At each end of a robot track a hydraulic buffer catches a runaway carriage, and this piece holds the buffer between the bed's two side beams, whose faces are 500 mm apart. The buffer's axis runs along the track, 58.5 mm to the left of the middle. It has a 30 mm foot and an M10 stud 14 mm long, and pushes with up to 9,900 N. A plate lies 28 mm above the axis, and a cable chain runs 54 mm below it. The carriage's tow arm, which strikes the buffer, draws this chain by a foot that passes under the piece at the end of travel; the heads of the foot's screws reach to 26 mm below the axis. A bracket for switches joins the same face, 26 to 32 mm left of the middle. Yearly need: 100.

This is a beam with one load off its middle. Taken as pinned at the side beams, it sees 9,900 × 191.5 × 308.5 / 500 = 1.17 million N mm. A 30 mm square bar would reach 260 MPa, above the 225 MPa yield of S235 at that thickness. A 40 mm bar, with the stud's hole taken off, reaches about 136 MPa at the same place, and welded ends lower that.

With 20 mm to either side of the axis, it clears the plate above by 8 mm, the chain by 34 and the screw heads on the chain's foot by 6. The M10 hole is blind, 22 mm deep with 18 mm of thread, so the 14 mm stud never bottoms and the buffer's foot bears on the bar's face. The hole enters the side that bending compresses, and the stretched side stays whole. The bar is sawn to 500 mm and tapped in a jig.

CAD program (CadQuery, mm):

```python
"""Stop bar, drawn in its place at one end of the track: x runs across and y along from the track's middle, z up from the floor."""

import math
import cadquery as cq

BED_W = 800
BED_BEAM = (150, 250)
BED_INSIDE = BED_W - 2 * BED_BEAM[0]
TRACK_END, BUFFER = 1560, (30, 90)  # a carriage's furthest place; the buffers' size
TOW_X, TOW_W, TOW_T = -66, 120, 15  # tow arm
STOP_Y, STOP_Z, STOP_BAR = TRACK_END + TOW_W / 2 + BUFFER[1], 247, 40

d = 10
tap_drill = 8.5
depth = 22
thread = 18  # tapped so deep

r = tap_drill / 2
point = r / math.tan(math.radians(59))
stop_hole = (
    cq.Workplane("XY", origin=(TOW_X + TOW_T / 2, STOP_Y, STOP_Z))
    .polyline([(0, 0), (d / 2, 0), (d / 2, thread), (r, thread), (r, depth), (0, depth + point)])
    .close()
    .revolve(360, (0, 0, 0), (0, 1, 0))
)

result = (
    cq.Workplane("XY", origin=(0, STOP_Y, STOP_Z))
    .box(BED_INSIDE, STOP_BAR, STOP_BAR, centered=(True, False, True))
    .cut(stop_hole)
)
```
